We want the turning part of a door latch: a screwdriver drives it from the front, and it drives a cam at the back. Make 4,000 a year.

Measure from the housing's front face along the axis. The bore is 16 mm down to 7.9 mm deep, then 11.5 mm to the barrel's end at 29.75 mm. A wave washer, 15.6 x 12.8 mm, lies on the step and must keep 0.9 mm of height under load. The cam is 4 mm thick with an 8 mm square hole, corners 1 mm. Its front face is at 30.15 mm, and a stock M5 x 10 flange screw clamps it from behind.

The blade is 1.2 x 8 mm and turns with up to 3.5 N m. The cam pulls inward with 125 N, 23 mm off the axis. Water must not pass along the bore; we stock O-rings 13 x 1.5. The front is visible.

Slot, shank and square tail all draw along one axis, so a zinc die casting gives nearly the whole shape. The running faces and the O-ring groove, which such a die can't release, are then turned, the tail is tapped and the part is black-chromed.

The 125 N pull acts off the axis and tilts the part, so it bears at both ends of the housing: a 15.9 mm head in front and an 11.4 mm shank behind. A 12.6 mm collar, 0.9 mm high, lands on the step and takes the pull before the wave washer is flat.

The O-ring groove is 13.6 mm in diameter and 2 mm wide. In the 16 mm bore that leaves 1.2 mm for a 1.5 mm cord, a 20% squeeze.

The slot is 2 mm wide and 2.5 mm deep, across the whole head. The tail is 7.9 mm square and ends 0.3 mm short of the cam's back, so the screw clamps the cam and not the tail. The M5 thread is 12 mm deep.

The part in FreeCAD (millimetres):

```python
"""Latch insert; z points out of the front, from 4.5 mm behind the housing's front face."""

import math

import FreeCAD as App
import Part
from FreeCAD import Vector

SHEET = 1.5
RIM_Y = 23  # from the door's face to the sheet behind which the cam grips
BEZEL_D = 28
BEZEL_H = 4.5
HEAD_BORE, HEAD_L, SLOT_W, SLOT_DEPTH, BREAK = 16, 7, 2, 2.5, 0.4
SEAL_FITTED = 1.15
SHANK_BORE, PLAY, DRAFT = 11.5, 0.1, 2  # the insert's plating takes 0.02 of the play
GROOVE_D = 13.6
GROOVE_W = 2
GROOVE_LAND = 1.5
WAVE_H = 0.9
THRUST_D, THRUST_H = 12.6, WAVE_H  # takes the cam's pull before the wave washer is flat
SQUARE = 8
SCREW_M = 5
TAP_DRILL = 4.2
TAP_DEPTH = 12
DRILL_DEPTH = 15
CORE_D, CORE_TIP_D, CORE_DEPTH, MOUTH_D, MOUTH_L = 3.9, 3, 26, 5.3, 1.5
CAM_T = 4
SQUARE_CORNER = 1
GRIP = SEAL_FITTED + RIM_Y + SHEET  # from z = 0 to the cam's front face
HEAD_Z = BEZEL_H - HEAD_L
GROOVE_Z = HEAD_Z + GROOVE_LAND
TAIL_Z = 0.3 - GRIP - CAM_T  # short of the cam's back, so that the screw clamps the cam


def rounded_square(inset, z):
    """Outline of the square tail at height z, moved inwards by inset."""
    h = (SQUARE - PLAY) / 2 - inset
    r = SQUARE_CORNER - inset
    c = h - r
    m = c + r * math.sqrt(0.5)
    edges = []
    for angle in (0, 90, 180, 270):
        turn = App.Rotation(Vector(0, 0, 1), angle)
        a, b, mid, d = [
            turn.multVec(Vector(x, y, z)) for x, y in ((h, -c), (h, c), (m, m), (c, h))
        ]
        edges.append(Part.LineSegment(a, b).toShape())
        edges.append(Part.Arc(b, mid, d).toShape())
    return Part.Wire(edges)


head = Part.makeCylinder((HEAD_BORE - PLAY) / 2, HEAD_L, Vector(0, 0, HEAD_Z))
head = head.makeChamfer(BREAK, [e for e in head.Edges if isinstance(e.Curve, Part.Circle)])
thrust = Part.makeCylinder(THRUST_D / 2, THRUST_H, Vector(0, 0, HEAD_Z - THRUST_H))
shank = Part.makeCylinder((SHANK_BORE - PLAY) / 2, GRIP + HEAD_Z, Vector(0, 0, -GRIP))

# square tail
tail_inset = (-GRIP - TAIL_Z) * math.tan(math.radians(1))
tail = Part.makeLoft(
    [rounded_square(0, -GRIP), rounded_square(tail_inset, TAIL_Z)], True, True
)
latch = head.multiFuse([thrust, shank, tail]).removeSplitter()

# O-ring groove
groove = Part.makeCylinder(HEAD_BORE / 2, GROOVE_W, Vector(0, 0, GROOVE_Z))
groove = groove.cut(Part.makeCylinder(GROOVE_D / 2, GROOVE_W, Vector(0, 0, GROOVE_Z)))
latch = latch.cut(groove)

# slot for a 1.2 x 8 blade, ISO 2380
top = SLOT_W / 2
bottom = top - SLOT_DEPTH * math.tan(math.radians(DRAFT))
x = -BEZEL_D / 2
slot = Part.Face(Part.makePolygon([
    Vector(x, -top, BEZEL_H),
    Vector(x, -bottom, BEZEL_H - SLOT_DEPTH),
    Vector(x, bottom, BEZEL_H - SLOT_DEPTH),
    Vector(x, top, BEZEL_H),
    Vector(x, -top, BEZEL_H),
])).extrude(Vector(BEZEL_D, 0, 0))
latch = latch.cut(slot)

tail_end = Vector(0, 0, TAIL_Z)
latch = latch.cut(Part.makeCylinder(MOUTH_D / 2, MOUTH_L, tail_end))
latch = latch.cut(Part.makeCylinder(SCREW_M / 2, TAP_DEPTH, tail_end))
latch = latch.cut(Part.makeCylinder(TAP_DRILL / 2, DRILL_DEPTH, tail_end))
latch = latch.cut(Part.makeCone(CORE_D / 2, CORE_TIP_D / 2, CORE_DEPTH, tail_end))

result = latch.removeSplitter()
Part.show(result)
```
